- Two of these, 45 mm apart, hold the lower pin of a spring balancer on a robot's turret. Need: 600 a year.
- Datum: middle of the underside of a steel foot, 220 mm long, 45 mm wide and 90 mm high, which stands between the two and is bolted to the turret.
- Pin: 25 mm across, 255 mm forward of the datum and 445 mm up. A small cover with four M6 screws, 46 mm square, shuts each end.
- Pull: 24 kN on the pair, almost level and forward; 14 kN straight up in mid-swing; 20 kN backward and 24° upward at the other end.
- The spring can, 130 mm across, comes within 74 mm of the pin's centre from above.
- The outer one also carries a conduit clamp: two M8 screws 92 mm apart on a level line, centred 248 mm forward and 172 mm up.

The pull acts far above and ahead of the foot, so each plate is a bracket in bending. S355 plate, 20 mm thick, is laser-cut to an arm that leans forward from the foot and widens toward its root.

The most heavily bent section, just above the foot, is about 186 mm across. There, half the pull gives 12 kN × 0.31 m = 3.7 kN m, and 3.7 × 10⁶ / (20 × 186² / 6) = 32 MPa. The low stress leaves a margin for the welds to the foot and keeps the pin from moving.

The pin hole is cut undersize, and reamed through both plates in one pass after they are welded to the foot: the welds can pull finished holes out of line by more than the pin's 0.04 mm of play. It bears 12,000 / (25 × 20) = 24 MPa. The plate ends 42 mm above the pin, clear of the can.

Both plates carry the clamp's M8 threads, though only the outer one uses them, so one drawing serves both sides. The outline's corners have a 24 mm radius.

The part in FreeCAD (millimetres):

```python
"""Anchor plate, lying flat: x runs forward and y up. The datum under the foot is at x = 50, y = 363."""

import math
import FreeCAD as App
import Part
from FreeCAD import Vector


def corners(length, width):
    return [(a * length / 2, b * width / 2) for a, b in ((1, 1), (-1, 1), (-1, -1), (1, -1))]


def pair(apart):
    return [(-apart / 2, 0), (apart / 2, 0)]


def moved(spots, by):
    return [(u + by[0], v + by[1]) for u, v in spots]


SHOULDER_X, SHOULDER_Z = 305, 700
BALANCER_Y = 306
ANCHOR_R = 108
PIN_D = 25
KEEPER_SPOTS = corners(46, 46)
CLAMP_SPOTS = pair(92)
ANCHOR = Vector(SHOULDER_X, BALANCER_Y, SHOULDER_Z + ANCHOR_R)
ANCHOR_T = 20
ANCHOR_PLATE = [(-45, 376), (160, 376), (260, 446), (352, 446), (366, 560), (346, 850), (262, 850), (170, 660), (120, 575), (-45, 480)]  # about 186 wide at its neck, which the pull bends with 32 MPa
ANCHOR_CLAMP_AT, ANCHOR_CORNER = (298, 535), 24
ANCHOR_BORE = ([(ANCHOR.x, ANCHOR.z)], PIN_D)
ANCHOR_THREADS = [(moved(spots, at), m) for spots, at, m in ((CLAMP_SPOTS, ANCHOR_CLAMP_AT, 8), (KEEPER_SPOTS, ANCHOR_BORE[0][0], 6))]


def outline(points, r):
    """A face in XY with every corner rounded to r."""
    points = [Vector(x, y, 0) for x, y in points]
    arcs = []
    for i, p in enumerate(points):
        back = (points[i - 1] - p).normalize()
        ahead = (points[(i + 1) % len(points)] - p).normalize()
        half = back.getAngle(ahead) / 2
        inward = (back + ahead).normalize()
        setback = r / math.tan(half)
        arcs.append((p + back * setback, p + inward * (r / math.sin(half) - r), p + ahead * setback))
    edges = []
    for i, (start, middle, end) in enumerate(arcs):
        edges.append(Part.Arc(start, middle, end).toShape())
        edges.append(Part.LineSegment(end, arcs[(i + 1) % len(arcs)][0]).toShape())
    return Part.Face(Part.Wire(edges))


def drill(plate, *sets):
    tools = []
    for spots, d in sets:
        tools += [Part.makeCylinder(d / 2, ANCHOR_T + 2, Vector(x, y, -1)) for x, y in spots]
    return plate.cut(tools)


part = outline(ANCHOR_PLATE, ANCHOR_CORNER).extrude(Vector(0, 0, ANCHOR_T))

result = drill(part, ANCHOR_BORE, *ANCHOR_THREADS)
Part.show(result)
```
